In the three larger joints of a robot arm, the motor transistors on the underside of a circuit board give off 6 W, which must reach an aluminium plate 10 mm below the board. The transistors stand about 1.1 mm down from the board, and a soft thermal pad of 30 × 8 mm, 1.5 mm thick when free and of 6 W/m K, lies against them and wants squeezing by a fifth to a quarter. Two M3 screws, 20 mm apart on the pad's long centre line, come up through the plate and reach 5.7 to 6.7 mm above it. The joint is closed and dry; with three joints an arm, 4,500 pieces are needed a year.

The height follows from the gap: 10 mm less 1.1 mm of transistor and 1.2 mm of squeezed pad leaves 7.7 mm. That squeezes the pad by a fifth.

Length and width match the pad, 30 × 8 mm, so nearly its whole area conducts. In 6061 the block itself costs little: 6 W through 7.7 mm over 240 mm² is a drop of about 1.2 K, against some 5 K in the pad.

It is milled from square bar and tumbled, so that no burr cuts the pad or holds the block off the plate. The two M3 threads run right through. The screws end at least 1 mm below the top, so they cannot touch the pad.

The part in CadQuery (millimetres):

```python
"""Heat block. Leads the bridge's 6 W into the encoder plate, and so into the housing."""

import cadquery as cq

HEAT_BLOCK = (30, 8, 7.7)
HEAT_SCREW_X = 10

HEAT_BLOCK_THREADS = [(k * HEAT_SCREW_X, 0) for k in (-1, 1)]

result = (
    cq.Workplane("XY")
    .box(*HEAT_BLOCK, centered=(True, True, False))
    .pushPoints(HEAT_BLOCK_THREADS)
    .circle(3 / 2)
    .cutThruAll()
)
```
